This is the fixed part between two spinning walls of a vacuum pump's rotor. It must drive gas up along its outside and down along its inside, against up to 5 mbar.

Heights are from the aluminium base's floor:
- Outer rotor wall: bore 80 mm, lower edge at 14 mm. The roof is at 56 mm, with 3.5 mm corner fillets.
- Inner rotor wall: outside 64 mm, lower edge at 7 mm. Hot and at speed, with the bearings on their stops, it moves outward by up to 0.2 mm.
- Rotation: 51,000 rpm, anticlockwise seen from above.
- Floor: a spigot 71.96 mm across and 3 mm high; four M4 holes, 8.5 mm deep, on a 93 mm circle.
- A 4 mm vent hole in the floor, 54 mm from the axis, must stay open.

600 a year; it works in clean vacuum.

The spinning walls drag gas round, and fixed helical grooves turn that into lift. With this rotation, right-hand grooves outside send gas up and left-hand grooves inside send it down.

The sleeve keeps 0.3 mm to each wall, which leaves 0.1 mm when the inner wall has moved out fully. Its outside is 79.4 mm and its bore 64.6 mm. Grooves 3 mm deep outside and 2 mm inside leave a 2.4 mm wall. The second pass is shallower because the gas is denser there. Each side has eight starts at 60 mm lead, 6 mm wide, with 1.5 mm lands.

It ends 3 mm below the roof so that gas can turn over the top, and its chamfered edge clears the fillets.

I turn it from 6061-T6, which expands with the base, and chase the grooves. A turned relief below the outer grooves lets the tool run out. The 5 mm foot fits over the spigot and takes four vented M4 screws; at 102 mm across, it stops 1 mm short of the vent hole.

The model, in CadQuery:

```python
"""Drag sleeve. The base's floor, where its foot stands, is at z = 56 mm; z points up."""

import cadquery as cq

EDGE = 0.4
FLOOR = 56
REGISTER_R = 36
REGISTER_H = 3
FIT = 0.02
METRIC = {3: (0.5, 3.4, 5.5, 2.5), 4: (0.7, 4.5, 7, 3), 5: (0.8, 5.5, 8.5, 4), 6: (1, 6.6, 10, 5)}
BELL_R, BELL_END, BELL_ROOF = 40, 70, 112
SKIRT_OUT = 32
DRAG_GAP, STARTS, LEAD, GROOVE_W, GROOVE_DEPTHS = 0.3, 8, 60, 6, (3, 2, 1.2)
FOOT_R, FOOT_T, FOOT_SCREW_R = 51, 5, 46.5
SLEEVE_IN = SKIRT_OUT + DRAG_GAP
SLEEVE_OUT = BELL_R - DRAG_GAP
OUTER_ROOT = SLEEVE_OUT - GROOVE_DEPTHS[0]
INNER_ROOT = SLEEVE_IN + GROOVE_DEPTHS[1]
SLEEVE_TOP, FOOT_TOP, REGISTER_TOP = BELL_ROOF - GROOVE_DEPTHS[0], FLOOR + FOOT_T, FLOOR + REGISTER_H

SLEEVE_OUTSIDE = [(OUTER_ROOT - FIT, SLEEVE_TOP), (SLEEVE_OUT, SLEEVE_TOP - GROOVE_DEPTHS[0]), (SLEEVE_OUT, FOOT_TOP),
                  (FOOT_R, FOOT_TOP), (FOOT_R, FLOOR)]
SLEEVE_REGISTER = [(REGISTER_R + EDGE, FLOOR), (REGISTER_R, FLOOR + EDGE), (REGISTER_R, REGISTER_TOP + EDGE / 2),
                   (INNER_ROOT + EDGE, REGISTER_TOP + EDGE / 2), (SLEEVE_IN, REGISTER_TOP + GROOVE_DEPTHS[1] + EDGE)]
SLEEVE_MOUTH = [(INNER_ROOT + EDGE, SLEEVE_TOP), (SLEEVE_IN, SLEEVE_TOP - GROOVE_DEPTHS[1] - EDGE)]
SLEEVE_RUN_OUT = (OUTER_ROOT, SLEEVE_OUT, FOOT_TOP, BELL_END)


def turned(profile):
    return cq.Workplane("XZ").polyline(profile).close().revolve(360, (0, 0, 0), (0, 1, 0))


def ring(inner, outer, z0, z1):
    return turned([(inner, z0), (outer, z0), (outer, z1), (inner, z1)])


def drag_grooves(inner, outer, z0, z1, lefthand=False):
    middle = (inner + outer) / 2
    helix = cq.Wire.makeHelix(
        LEAD, z1 - z0 + 2 * GROOVE_W, middle, center=cq.Vector(0, 0, z0 - GROOVE_W), lefthand=lefthand
    )
    groove = (
        cq.Workplane("XZ")
        .center(middle, z0 - GROOVE_W)
        .rect(outer - inner, GROOVE_W)
        .sweep(helix, isFrenet=True)
        .val()
    )
    return cq.Workplane("XY").polarArray(0, 0, 360, STARTS).eachpoint(lambda loc: groove.moved(loc))


foot_holes = (
    cq.Workplane("XY")
    .polarArray(FOOT_SCREW_R, 0, 360, 4)
    .circle(METRIC[4][1] / 2)
    .extrude(FOOT_TOP)
)

sleeve = (
    turned(SLEEVE_OUTSIDE + SLEEVE_REGISTER + SLEEVE_MOUTH[::-1])
    .cut(ring(*SLEEVE_RUN_OUT))
    .cut(foot_holes)
    # gas rises outside and falls inside
    .cut(drag_grooves(OUTER_ROOT + FIT, SLEEVE_OUT + 1, BELL_END, SLEEVE_TOP))
    .cut(drag_grooves(SLEEVE_IN - 1, INNER_ROOT, REGISTER_TOP + GROOVE_W / 2, SLEEVE_TOP, lefthand=True))
)

result = sleeve
```
